- Sprung bolt that keeps a 570 g battery in a drone's cage. The pack pushes it aside going in; a thumb draws it to let the pack out.
- Datum: outer face of the cage's aluminium end frame, z outward, x away from the bay.
- Seated, the pack's end is flush with z = 0 and its edge lies at x = -11. The bolt should overlap it by 3.
- The pack has 0.5 of play to each side. Its leading end tapers in by 1.7 a side over 3 mm.
- A sponge round the contacts lets the pack be pushed 0.6 past flush, so that the bolt can shoot, and then presses it back against the bolt.
- Guide: an aluminium channel 9.2 wide and 6.2 high. Its cover's top is at z = 7.6, with a window from x = -5.5 to 1.5, 7.6 wide, whose ends stop the bolt after 4 mm of travel.
- Spring: 4 mm outside, 20 long when free, 0.98 N/mm, standing on a wall at x = 7.3. Wanted: 4 to 5 N shut.
- A knock of 5 g along the bay loads the bolt with 28 N.
- Rain and grit, no lubrication. 800 a year.

Dry sliding on aluminium in rain points to acetal. At 800 a year I mill it from bar; a mould would not pay.

The bolt is 17 by 9 by 6, which leaves 0.2 in the channel. Its tip stands at x = -14 for the 3 mm overlap, with a flat underside behind the pack. The tip's outer side is a ramp 30° off the pack's path, above a 0.6 land. Over its height it moves the bolt 3.1 mm, just enough to free a pack that lies in the middle. One that lies 0.5 nearer needs 3.5: its tapered nose makes up the rest, and the travel of 4 allows it. At the pack's edge the bolt is already 5.8 thick, so 28 N and the sponge's push hardly bend it.

The spring sits in a 4.2 bore whose floor is at x = -8. That makes it 15.3 long when shut and gives 4.6 N, or 8.5 N drawn back.

A tab 3 by 7 rises to z = 11, so 3.4 mm stands proud for the thumb. It is also the stop at both ends of the window.

CAD program (CadQuery, mm):

```python
"""Latch. A sprung bolt: the pack pushes it aside by its ramp, and it shoots behind the pack's end."""

import math
import cadquery as cq

BATTERY_W = 85
LATCH_Y = 53.5
LATCH_BITE = 3
LATCH_PLAY = 0.2
LATCH_L, LATCH_W, LATCH_T, LATCH_LAND, LATCH_RAMP = 17, 9, 6, 0.6, 30
LATCH_TIP = BATTERY_W / 2 - LATCH_BITE - LATCH_Y
THUMB_X, THUMB, THUMB_H = -4, (3, 7, 1.4), 5
SPRING_D = 4
SPRING_FROM = -8


def tan(degrees):
    return math.tan(math.radians(degrees))


latch = (
    cq.Workplane("XY")
    .center(LATCH_TIP + LATCH_L / 2, 0)
    .rect(LATCH_L, LATCH_W)
    .extrude(LATCH_T)
    .edges("|Z and >X")
    .fillet(2)
)

ramp = (
    cq.Workplane("XZ")
    .polyline([
        (LATCH_TIP, LATCH_LAND),
        (LATCH_TIP + (LATCH_T - LATCH_LAND) * tan(LATCH_RAMP), LATCH_T),
        (LATCH_TIP, LATCH_T),
    ])
    .close()
    .extrude(LATCH_W, both=True)
)

thumb_l, thumb_w, thumb_r = THUMB
thumb = (
    cq.Workplane("XY", origin=(THUMB_X, 0, LATCH_T))
    .rect(thumb_l, thumb_w)
    .extrude(THUMB_H)
    .edges("|Z")
    .fillet(thumb_r)
)

spring = (
    cq.Workplane("YZ", origin=(SPRING_FROM, 0, LATCH_T / 2))
    .circle((SPRING_D + LATCH_PLAY) / 2)
    .extrude(LATCH_L)
)

result = latch.cut(ramp).union(thumb).cut(spring)
```
